The power cable of an IP65 servo motor plugs into a box receptacle on top of the housing. This part carries the receptacle and encloses its wiring. Heights are from the housing's flat top, positions from the block's centre.

- Housing: four M3 threads, 6.5 deep, on a 34.9 square. The flat ends 25 behind the centre.
- Beneath: an M5 earth screw with its lug, 5.2 high, 9 forward and 9 to one side; a window for three leads.
- Receptacle: flange 44.5 square and 3.2 thick, holes on a 34.9 square; rear barrel 34.9 across, 8 deep, then solder cups 4 deeper. It rises 24.2 above the flange's underside, and may end at most 51 up.
- Four leads, 3.1 thick, must bend between cups and housing.
- Joints seal with 1.5 mm nitrile sheet, squeezed to 1.2, and must pass earth current through metal. Block, housing and receptacle are painted black, but the seats where they meet are left bare.
- 12,000 a year.

A small hollow box with posts and recesses suits pressure die casting in A380; the only machining is four drilled holes.

It is 45 square at the top, to match the receptacle's flange, and 46.3 at the foot through 1.5° of draft. At 25 high, the solder cups end 14 above the housing and 9 above the earth screw, room for the leads to bend. The receptacle's top comes to 50.4.

Long M3 screws go through receptacle and block into the housing, so one set clamps both joints. Each runs in a corner post closed off from the wiring room, and water in a screw hole stays outside the seal. Cored cones at both ends of each post guide the 3.4 drill.

Feet of 5.5, standing 1.2 proud, pass through the lower gasket and meet the housing. On top, the gasket lies in a recess 1.2 deep, so the flange meets metal. Both joints thus stop at the right squeeze and conduct.

CAD program (FreeCAD, mm):

```python
"""Connector block. Z = 0 is its underside, 1.2 above the housing's flat top; the feet reach down to the housing."""

import FreeCAD as App
import Part
from FreeCAD import Vector
from math import cos, radians, sin, sqrt, tan

DRAFT_OUT = 1.5
CLEAR = {2.5: 2.7, 3: 3.4, 4: 4.5, 8: 9}
GASKET_GAP = 1.2
GASKET_SEAT = 3  # width of the recess under the receptacle
BLOCK, BLOCK_H, BLOCK_R = 45, 25, 3
BLOCK_WALL, BLOCK_POST, BLOCK_STOP = 3, 9, 5.5
POWER = dict(flange=44.5, holes=34.9, thread=38.1, front=21, back=34.9, cutout=35.7)  # MS3102, shell 24


def on_circle(d, count, start=0):
    """Points evenly spaced on a pitch circle."""
    return [(d / 2 * cos(a), d / 2 * sin(a)) for a in (radians(start + 360 * k / count) for k in range(count))]


def on_square(side):
    return on_circle(side * sqrt(2), 4, 45)


def lean(height, angle):
    """How far a drafted wall leans over its height."""
    return height * tan(radians(angle))


def rounded_outline(corners, z):
    """A closed wire through square corners, each given as x, y and its radius."""
    points = [Vector(x, y, z) for x, y, r in corners]
    arcs = []
    for i, (x, y, r) in enumerate(corners):
        corner = points[i]
        back = (points[i - 1] - corner).normalize()
        ahead = (points[(i + 1) % len(points)] - corner).normalize()
        middle = corner + (back + ahead) * (r * (1 - 1 / sqrt(2)))
        arcs.append((corner + back * r, middle, corner + ahead * r))
    edges = []
    for i, (start, middle, end) in enumerate(arcs):
        edges.append(Part.Arc(start, middle, end).toShape())
        edges.append(Part.LineSegment(end, arcs[(i + 1) % len(arcs)][0]).toShape())
    return Part.Wire(edges)


def gasket_stop(d):
    """A foot that passes through a gasket, so that its screw clamps metal."""
    return Part.makeCone(d / 2 - lean(GASKET_GAP, 5), d / 2, GASKET_GAP, Vector(0, 0, -GASKET_GAP))


def block_outline(z):
    inset = lean(z, DRAFT_OUT)
    a, r = BLOCK_FOOT / 2 - inset, BLOCK_R - inset
    return rounded_outline([(a, -a, r), (a, a, r), (-a, a, r), (-a, -a, r)], z)


def block_room(z):
    """The inside of the connector block at height z, between the four screw posts"""
    inset = lean(z, 2.2)
    a = (BLOCK - 2 * BLOCK_WALL + 1) / 2 - inset
    b = (BLOCK - 2 * BLOCK_POST) / 2 - inset
    r, post = 3 - inset, 3 + inset
    return rounded_outline(
        [
            (a, -b, r), (a, b, r), (b, b, post),
            (b, a, r), (-b, a, r), (-b, b, post),
            (-a, b, r), (-a, -b, r), (-b, -b, post),
            (-b, -a, r), (b, -a, r), (b, -b, post),
        ],
        z,
    )


BLOCK_FOOT = BLOCK + 2 * lean(BLOCK_H, DRAFT_OUT)
BLOCK_ROOF = BLOCK_WALL + GASKET_GAP


def connector_block_casting():
    hole = POWER["cutout"] / 2
    casting = Part.makeLoft([block_outline(0), block_outline(BLOCK_H)], True, True)

    ceiling = BLOCK_H - BLOCK_ROOF
    room = Part.makeLoft([block_room(0), block_room(ceiling)], True, True)
    rim = [e for e in room.Edges if all(abs(v.Z - ceiling) < 0.001 for v in e.Vertexes)]
    casting = casting.cut(room.makeFillet(1, rim))

    # the receptacle's hole, and the recess for its gasket
    casting = casting.cut(Part.makeCone(hole, hole + 0.4, BLOCK_ROOF, Vector(0, 0, ceiling)))
    seat = hole + GASKET_SEAT
    casting = casting.cut(Part.makeCone(seat, seat + 0.2, GASKET_GAP, Vector(0, 0, BLOCK_H - GASKET_GAP)))

    stops = [gasket_stop(BLOCK_STOP).translated(Vector(x, y, 0)) for x, y in on_square(POWER["holes"])]
    return casting.multiFuse(stops).removeSplitter()


block = connector_block_casting()
for x, y in on_square(POWER["holes"]):
    block = block.cut(Part.makeCylinder(CLEAR[3] / 2, BLOCK_H + GASKET_GAP + 2, Vector(x, y, -GASKET_GAP - 1)))

result = block
Part.show(result)
```
